This shaft carries one side of a tilting pot and lets steam in at 3 bar. Its inner end is welded into a 46.2 mm spot face, the datum; distances run outwards from there.

- A steam pipe, 17.2 mm outside and 14 mm bore, leaves at right angles, its axis at 11.9 mm and its end 15 mm from the shaft's axis.
- The bearing bush, 36 mm bore and 44 mm flanges, lies from 61.9 to 71.9 mm. The pot may sit up to 2 mm off either way.
- A fixed inlet stub, 20.96 mm outside and 14 mm bore, enters from the outer end. Its inner collar is 25 mm across and 3 mm long.
- Round the stub go a 3 mm thrust washer, three packing rings 4 mm square, squeezed to 3.2 mm each, and a 13 mm follower. Washer and follower are 28.8 mm across.
- A nut threaded M35 × 1.5 presses the follower in and needs 4 mm of take-up.

The bearing load is 500 N. 200 a year.

It is one turned piece of 304 stainless, 89.4 mm long, drilled for the steam, with its journal well away from the weld.

The 46 mm body fits the spot face and ends at 59.9 mm, 2 mm short of the bush, so the pot can sit off without binding. The journal is 35.92 mm, for 0.08 mm of play, and runs to 73.9 mm. A 3 mm relief and 12.5 mm of M35 thread follow.

The outer end is bored 29 mm wide and 21 mm deep. That gives the packing a 4 mm annulus and holds washer, squeezed rings and 8.4 mm of the follower. A 20-degree lead-in eases the rings in. Below, a 25.5 mm recess takes the stub's collar; the washer lies over it and, held in by packing, follower and nut, keeps the stub from blowing out.

A 16 mm bore leads on to the side port and stops there. Beside the port, 3 mm of solid metal is left towards the pot. The port is 17.8 mm wide, and the pipe's end sits on the drill's cone. Apart from the chamfered lip, the thinnest wall is 1.8 mm, at the thread relief.

The model, in OpenSCAD:

```openscad
// Steam trunnion.

$fn = 96;

SPAN = 650;
LINER_BORE = 36;
LINER_W = 10;
// the left bearing locates the pot, the right one takes up the error of the span
JOURNAL_PLAY = 0.08;
SPAN_FLOAT = 2;
POT_R = 255;
WALL = 1.6;  // 16 SWG
PAD_T = 3;
SPOT_DEPTH = 1.5;
TRUNNION_D = 46;
EDGE = 0.5;
GLAND_D = 35;
GLAND_THREAD = 12.5;
RELIEF_W = 3;
RELIEF_DEPTH = 1.2;
BOX_D = 29;
BOX_DEPTH = 21;
RECESS_D = 25.5;
RECESS_DEPTH = 4;
STEAM_BORE = 16;
BOX_LEAD = 1.5;
BOX_LEAD_ANGLE = 20;
PIPE_D = 17.2;
PIPE_WALL = 1.6;
PIPE_START = 15;
PORT_D = 17.8;
PIPE_X = 270;
JOURNAL_D = LINER_BORE - JOURNAL_PLAY;
SHELL_R = POT_R + WALL;
PAD_R = SHELL_R + PAD_T;
TRUNNION_X = PAD_R - SPOT_DEPTH;
STEAM_BODY_L = (SPAN - LINER_W) / 2 - SPAN_FLOAT - TRUNNION_X;
STEAM_JOURNAL_END = (SPAN + LINER_W) / 2 + SPAN_FLOAT - TRUNNION_X;
STEAM_TRUNNION_L = STEAM_JOURNAL_END + RELIEF_W + GLAND_THREAD;
BOX_MOUTH = BOX_D + 2 * BOX_LEAD * tan(BOX_LEAD_ANGLE);
PIPE_BORE = PIPE_D - 2 * PIPE_WALL;
PORT_FLOOR = PIPE_START + (PORT_D - PIPE_D) / 2 / tan(118 / 2);  // the pipe's end sits in the drill's cone
PIPE_Z = PIPE_X - TRUNNION_X;
EPS = 0.01;

// The room of a blind hole, with the drill's point below the origin.
module drilled(diameter, length, point_angle) {
    point = diameter / 2 / tan(point_angle / 2);
    rotate_extrude()
        polygon([[0, -point], [diameter / 2, 0], [diameter / 2, length], [0, length]]);
}

// body, journal, relief and gland
module blank() {
    relief_r = GLAND_D / 2 - RELIEF_DEPTH;
    rotate_extrude()
        polygon([
            [0, 0],
            [TRUNNION_D / 2, 0],
            [TRUNNION_D / 2, STEAM_BODY_L - EDGE],
            [TRUNNION_D / 2 - EDGE, STEAM_BODY_L],
            [JOURNAL_D / 2, STEAM_BODY_L],
            [JOURNAL_D / 2, STEAM_JOURNAL_END - EDGE],
            [JOURNAL_D / 2 - EDGE, STEAM_JOURNAL_END],
            [relief_r, STEAM_JOURNAL_END],
            [relief_r, STEAM_JOURNAL_END + RELIEF_W],
            [GLAND_D / 2, STEAM_JOURNAL_END + RELIEF_W],
            [GLAND_D / 2, STEAM_TRUNNION_L - 2 * EDGE],
            [GLAND_D / 2 - 2 * EDGE, STEAM_TRUNNION_L],
            [0, STEAM_TRUNNION_L]
        ]);
}

// stuffing box, and room for the stub's collar
module stuffing_box() {
    translate([0, 0, STEAM_TRUNNION_L])
        rotate_extrude()
            polygon([
                [0, -BOX_DEPTH - RECESS_DEPTH],
                [RECESS_D / 2, -BOX_DEPTH - RECESS_DEPTH],
                [RECESS_D / 2, -BOX_DEPTH],
                [BOX_D / 2, -BOX_DEPTH],
                [BOX_D / 2, -BOX_LEAD],
                [BOX_MOUTH / 2, 0],
                [BOX_MOUTH / 2, EPS],
                [0, EPS]
            ]);
}

difference() {
    blank();
    stuffing_box();

    // the steam bore and the side port meet here
    translate([0, 0, PIPE_Z]) {
        drilled(STEAM_BORE, STEAM_TRUNNION_L, 140);
        rotate([0, 90, 0])
            drilled(PIPE_BORE, TRUNNION_D, 118);
        translate([PORT_FLOOR, 0, 0])
            rotate([0, 90, 0])
                drilled(PORT_D, TRUNNION_D, 118);
    }
}
```
